Design the fixed front end of a closed hollow-shaft motor; 1,000 a year. Its front flat is z = 0, rear positive; leads leave at 0°.

- Bracket: eight M2.5 on Ø47.5, pairs 35° wide centred at -1.5° + 90°k, entering 4 mm; opening Ø43.
- Bearing 30 x 42 x 7 at z 1.5 to 8.5, held both ways, tight to 65 °C; outer-ring shoulder Ø39.
- Turning cap: Ø33, z -2 to 1.5; greased gap.
- Stator: bore 56, z 8 to 17.8; half-round key Ø3 at radius 28.3, 90°. Wiring reaches z 3 between radii 30 and 39.4.
- Rotor: beyond z 20; outside radius 41, beyond z 7.9.
- Wall ring: Ø98.5, seam z 5, centring bore 81.6 x 2; eight M2 on Ø86 at 22.5° + 45°k, entering 2.8; 2 mm pin at radius 42.5, 180°.
- Lead exit, half below the seam: gap 1.8 high, then from radius 45.5 a grommet notch 9 x 3.4 with a cross slot 12.5 x 1.5.

Loads: 2.4 N m; 51 N at the bearing, 200 N through the wall ring. IP54.

The bearing seat, stator seat and centring lip together set the air gap, so they are turned in one chucking from 6061-T6 bar. The part is then milled, tapped and black anodised.

The bearing seat is 41.975, or 0.025 tight. At 65 °C, 42 x 11e-6 x 45 = 0.021 of that is gone, so it still grips. A shoulder and a snap-ring groove hold the ring both ways.

The stator hub is 55.92 across, which leaves room for adhesive. At 2.4 N m the glue sees 86 N over 1,720 mm², or 0.05 MPa. A keyway sets the angle.

A trough down to z 2.5 clears the wiring. The M2.5 threads lie in the thick foot beside the bearing, 1.5 from its seat. The M2 holes are blind with flat floors, since only about 0.5 remains under the bevel. Grooves take sealant at the seam and grease in the opening.

The model, in FreeCAD:

```python
"""Front plate. Mounting face, front bearing seat and the hub that carries the stator."""

import math
import FreeCAD as App
import Part
from FreeCAD import Vector

CASE_D = 98.5
CASE_R = CASE_D / 2
BORE_D = 22
FRONT_FLAT_D = 85.5
FRONT_BEVEL = 3  # depth
FRONT_BOSS_H, FRONT_BOSS_FOOT_D, FRONT_BOSS_TOP_D = 2, 42, 40.5
FRONT_OPENING_D = 33.4
OPENING_EDGE = 0.3
FRONT_SEAM = 5
EDGE = 0.2  # broken edges
LEAD_IN = 0.4  # chamfer at the bearing seat and the stator's hub
HOLES_ANGLE = -1.5  # the case's hole patterns, from the leads
FRONT_HOLE_PCD, FRONT_HOLE_PAIR = 47.5, 35
FRONT_HOLE = (2.5, 0.45, 5.5, 7)  # host's screws enter 4.5 at most
FRONT_HOLE_ANGLES = [HOLES_ANGLE + 90 * k + side * FRONT_HOLE_PAIR / 2 for k in range(4) for side in (-1, 1)]
SCREW_D = 2
DRILL_POINT, FLAT_POINT = 140, 180
MOUTH = 0.1  # countersink at each tapped hole, a side
FRONT_BEARING = (30, 42, 7, 33.2, 39)  # ISO 15 size 6806, locates the shaft
FRONT_BEARING_Z = 1.5
FRONT_SHOULDER_Z = FRONT_BEARING_Z + FRONT_BEARING[2]
FRONT_SEAT_FIT = 0.025  # N7: pressed into the warmed plate, the ring stays tight up to about 65 C
FRONT_SEAT_D = FRONT_BEARING[1] - FRONT_SEAT_FIT
BEARING_RELIEF = 0.5
SNAP_GROOVE_D = 43.2
SNAP_GROOVE_W = 1.6
SPIGOT_PLAY = 0.05  # H7/g7, between the lip and the wall ring
LIP_D, LIP_H = 81.6, 2  # the ring's flange passes over the stator and is centred by the plate's lip
LIP_Z = FRONT_SEAM + LIP_H
RING_SCREWS = 8
RING_SCREW_PCD = 86
PLATE_HOLE = (SCREW_D, 0.4, 3.4, 4)  # blind, with a flat floor
FLOOR_D, FLOOR_Z, FLOOR_R = 79, 2.5, 1.5
HUB_FOOT_D, HUB_BORE_D, HUB_BORE_Z, HUB_PLAY = 59, 51, 11.3, 0.08
DOWEL_L = 5
DOWEL_Z = 2.2
DOWEL_ANGLE = 180
DOWEL_DRILL_D, DOWEL_DRILL_Z, DOWEL_REAM_D = 1.9, 1.7, 2.02  # set in retaining compound
DOWEL_R = 42.5
BEAD_D, BEAD_W, BEAD_H = 95.5, 1.5, 0.4  # sealant in the front seam, from one side of the grommet round to the other
GREASE_W = 0.8
GREASE_H = 0.6
FRONT_GREASE_Z = -0.4
STATOR_BORE_D = 56
STACK_Z = 8
HUB_Z = STACK_Z + 10.3
KEYWAY_D = 3.2
KEY_R = 28.3
KEY_ANGLE = 90
LEAD_Z = FRONT_SEAM  # plate and ring each have half of the lead exit
SPLICE_X = 37
JAW_GAP = 1.8  # plate and flange clamp the sleeved leads, 0.3 tight over 4.7 of their length; no splice can pass
NOTCH_W = 9
NOTCH_H = 3.4
GROMMET_X = 45.5
GROMMET_FLANGE_W, GROMMET_FLANGE_T = 11, 1.5  # its flange lies in a cross slot, with the jaws behind it


def polar(r, angle):
    return r * math.cos(math.radians(angle)), r * math.sin(math.radians(angle))


def evenly(count, start=0):
    return [start + 360 * k / count for k in range(count)]


def on_circle(d, angles, z):
    return [Vector(*polar(d / 2, a), z) for a in angles]


LIP_R = (LIP_D - SPIGOT_PLAY) / 2
HUB_R = (STATOR_BORE_D - HUB_PLAY) / 2
PLATE_FACE = [(FRONT_OPENING_D / 2 + OPENING_EDGE, -FRONT_BOSS_H), (FRONT_BOSS_TOP_D / 2, -FRONT_BOSS_H), (FRONT_BOSS_FOOT_D / 2, 0),
              (FRONT_FLAT_D / 2, 0), (CASE_R, FRONT_BEVEL)]
PLATE_BACK = [(HUB_R - LEAD_IN, HUB_Z), (HUB_R, HUB_Z - LEAD_IN), (HUB_R, STACK_Z), (HUB_FOOT_D / 2, STACK_Z), (HUB_FOOT_D / 2, LIP_Z),
              (LIP_R - 0.3, LIP_Z), (LIP_R, LIP_Z - 0.3), (LIP_R, FRONT_SEAM), (CASE_R - EDGE, FRONT_SEAM), (CASE_R, FRONT_SEAM - EDGE)]
PLATE_BORE = [(HUB_BORE_D / 2 + EDGE, HUB_Z), (HUB_BORE_D / 2, HUB_Z - EDGE), (HUB_BORE_D / 2, HUB_BORE_Z),
              (FRONT_SEAT_D / 2 + LEAD_IN, HUB_BORE_Z), (FRONT_SEAT_D / 2, HUB_BORE_Z - LEAD_IN), (FRONT_SEAT_D / 2, FRONT_BEARING_Z),
              (FRONT_BEARING[4] / 2, FRONT_BEARING_Z), (FRONT_BEARING[4] / 2, FRONT_BEARING_Z - BEARING_RELIEF),
              (FRONT_OPENING_D / 2, FRONT_BEARING_Z - BEARING_RELIEF), (FRONT_OPENING_D / 2, OPENING_EDGE - FRONT_BOSS_H)]
RING_SCREW_ANGLES = evenly(RING_SCREWS, 180 / RING_SCREWS)  # one on each side of the leads' jaws


def half_section(points):
    """A closed outline (radius, z), ready to be revolved about Z."""
    corners = [Vector(r, 0, z) for r, z in points]
    return Part.Face(Part.makePolygon(corners + corners[:1]))


def tapped_hole(d, pitch, tapped, drilled, point=DRILL_POINT, mouth=MOUTH):
    """What a blind tapped hole takes away, from z = 0 down."""
    core = (d - pitch) / 2
    tip = core * math.tan(math.radians(90 - point / 2))
    section = half_section([(0, 0), (d / 2 + mouth, 0), (d / 2, -mouth), (d / 2, -tapped), (core, -tapped), (core, -drilled),
                            (0, -drilled - tip)])
    return section.revolve(Vector(0, 0, 0), Vector(0, 0, 1), 360)


def groove(inside_d, outside_d, z, width):
    """What a turned groove takes away; z is its middle."""
    base = Vector(0, 0, z - width / 2)
    return Part.makeCylinder(outside_d / 2, width, base).cut(Part.makeCylinder(inside_d / 2, width, base))


def lead_exit():
    """The way of the leads through the front seam: the gap between the jaws, then the grommet's cross slot and notch."""
    length = CASE_R - SPLICE_X
    jaws = Part.makeBox(length, NOTCH_W, JAW_GAP, Vector(SPLICE_X, -NOTCH_W / 2, LEAD_Z - JAW_GAP / 2))
    z = LEAD_Z - NOTCH_H / 2
    notch = Part.makeBox(length, NOTCH_W, NOTCH_H, Vector(GROMMET_X, -NOTCH_W / 2, z))
    x1, x2 = GROMMET_X, GROMMET_X + GROMMET_FLANGE_T
    middle = (x1 + x2) / 2
    y, r = GROMMET_FLANGE_W / 2, GROMMET_FLANGE_T / 2
    outline = Part.Wire([
        Part.LineSegment(Vector(x2, -y, z), Vector(x2, y, z)).toShape(),
        Part.Arc(Vector(x2, y, z), Vector(middle, y + r, z), Vector(x1, y, z)).toShape(),
        Part.LineSegment(Vector(x1, y, z), Vector(x1, -y, z)).toShape(),
        Part.Arc(Vector(x1, -y, z), Vector(middle, -y - r, z), Vector(x2, -y, z)).toShape(),
    ])
    slot = Part.Face(outline).extrude(Vector(0, 0, NOTCH_H))
    return jaws.multiFuse([notch, slot]).removeSplitter()


plate = half_section(PLATE_FACE + PLATE_BACK[::-1] + PLATE_BORE).revolve(Vector(0, 0, 0), Vector(0, 0, 1), 360)

# groove of the snap ring
plate = plate.cut(Part.makeCylinder(SNAP_GROOVE_D / 2, SNAP_GROOVE_W, Vector(0, 0, FRONT_SHOULDER_Z)))

# grease groove in the opening
plate = plate.cut(groove(BORE_D, FRONT_OPENING_D + 2 * GREASE_H, FRONT_GREASE_Z, GREASE_W))

# room for the winding's ends and the splices
room = groove(HUB_FOOT_D, FLOOR_D, FLOOR_Z + STACK_Z / 2, STACK_Z)
room = room.makeFillet(FLOOR_R, [e for e in room.Edges if e.BoundBox.ZMax < FLOOR_Z + 0.01])
plate = plate.cut(room)

# groove for the seam's sealant
plate = plate.cut(groove(BEAD_D - BEAD_W, BEAD_D + BEAD_W, FRONT_SEAM, 2 * BEAD_H))

# lower half of the lead exit, and the gap in the lip above it
plate = plate.cut(lead_exit())
plate = plate.cut(Part.makeBox(CASE_R - SPLICE_X, NOTCH_W, STACK_Z, Vector(SPLICE_X, -NOTCH_W / 2, FRONT_SEAM)))

# keyway of the stator
plate = plate.cut(Part.makeCylinder(KEYWAY_D / 2, HUB_Z, Vector(*polar(KEY_R, KEY_ANGLE), STACK_Z)))

# holes for the ring's screws and its dowel
ring_hole = tapped_hole(*PLATE_HOLE, FLAT_POINT)
plate = plate.cut([ring_hole.translated(p) for p in on_circle(RING_SCREW_PCD, RING_SCREW_ANGLES, FRONT_SEAM)])
for d, z in ((DOWEL_DRILL_D, DOWEL_DRILL_Z), (DOWEL_REAM_D, DOWEL_Z)):
    plate = plate.cut(Part.makeCylinder(d / 2, DOWEL_L, Vector(*polar(DOWEL_R, DOWEL_ANGLE), z)))

# eight mounting holes in four pairs
front_hole = tapped_hole(*FRONT_HOLE).rotated(Vector(0, 0, 0), Vector(1, 0, 0), 180)
plate = plate.cut([front_hole.translated(p) for p in on_circle(FRONT_HOLE_PCD, FRONT_HOLE_ANGLES, 0)])

result = plate.removeSplitter()
Part.show(result)
```
